- Seals a long cover on the side of a robot's forearm against 0.05 MPa of air inside and solvent mist outside.
- Datum: a point on the forearm's centreline, 515 mm behind the wrist's axis; X runs forwards.
- The joint's outline is a band round three circles on the centreline: radius 49 mm at X = 203 and 400, radius 45 mm at X = 515.
- The forearm's rim is 9.5 mm wide inside that outline; the cover's is 12 mm.
- Twelve M4 screws, at X = 172.2, 235, 298, 392, 472 and 549.2, with Z = ±30.8, 43.5, 43.5, 43.5, 41 and 19.8.
- The closed joint is 0.8 mm thick.
- The cover comes off for belt service.
- 800 a year.

Solvent decides the material: FKM sheet. At 1 mm thick it is squeezed by a fifth in the 0.8 mm joint. FKM stands hydrocarbons such as xylene, but the ketones and esters in many thinners swell it. The mist meets only its outer edge and a 4 mm spot under the cover's open jacking hole, so it is looked at whenever the cover is off, and renewed if it has swollen.

The outside follows the joint's outline. All twelve screws lie 5.5 mm inside it, so a 4.5 mm hole leaves 3.25 mm of rubber outwards. If the window followed the forearm's 9.5 mm rim, only 1.75 mm would remain inwards, a strip that tears easily when the gasket is handled. The band is therefore 11.5 mm wide, which leaves 3.75 mm. The extra 2 mm hangs over the forearm's rim but stays under the cover's 12 mm one; only the part on both rims seals.

The shape is flat and every edge goes straight through, so a water jet cuts it from sheet and no die has to be paid for. A laser must not be used: it burns FKM, which then gives off hydrogen fluoride, a poisonous and corrosive gas.

The part in OpenSCAD (millimetres):

```openscad
// Side gasket, drawn lying flat: X is the brief's X, Y is the brief's Z, and the thickness rises from Z = 0.

$fn = 96;

WRIST_X = 515;
GASKET = 1;
SIDE_REAR_X = 203;
SIDE_WAIST_X = 400;
SIDE_R = 49;
CHEEK_R = 45;
SIDE_RIM = 9.5;

SIDE_SCREWS = [
    for (p = [[172.2, 30.8], [235, 43.5], [298, 43.5], [392, 43.5], [472, 41], [549.2, 19.8]])
        for (side = [-1, 1])
            [p[0], side * p[1]]
];

thickness = GASKET;
d = 4.5;
eps = 0.01;

module side_plan(inset = 0) {
    hull() {
        translate([SIDE_REAR_X, 0]) circle(r = SIDE_R - inset, $fn = 180);
        translate([SIDE_WAIST_X, 0]) circle(r = SIDE_R - inset, $fn = 180);
        translate([WRIST_X, 0]) circle(r = CHEEK_R - inset, $fn = 180);
    }
}

module drill(spots, d, depth) {
    for (spot = spots)
        translate([spot[0], spot[1], -eps])
            cylinder(d = d, h = depth + 2 * eps);
}

difference() {
    linear_extrude(thickness) side_plan();
    drill(SIDE_SCREWS, d, thickness);
    translate([0, 0, -eps])
        linear_extrude(thickness + 2 * eps) side_plan(SIDE_RIM + 2);
}
```
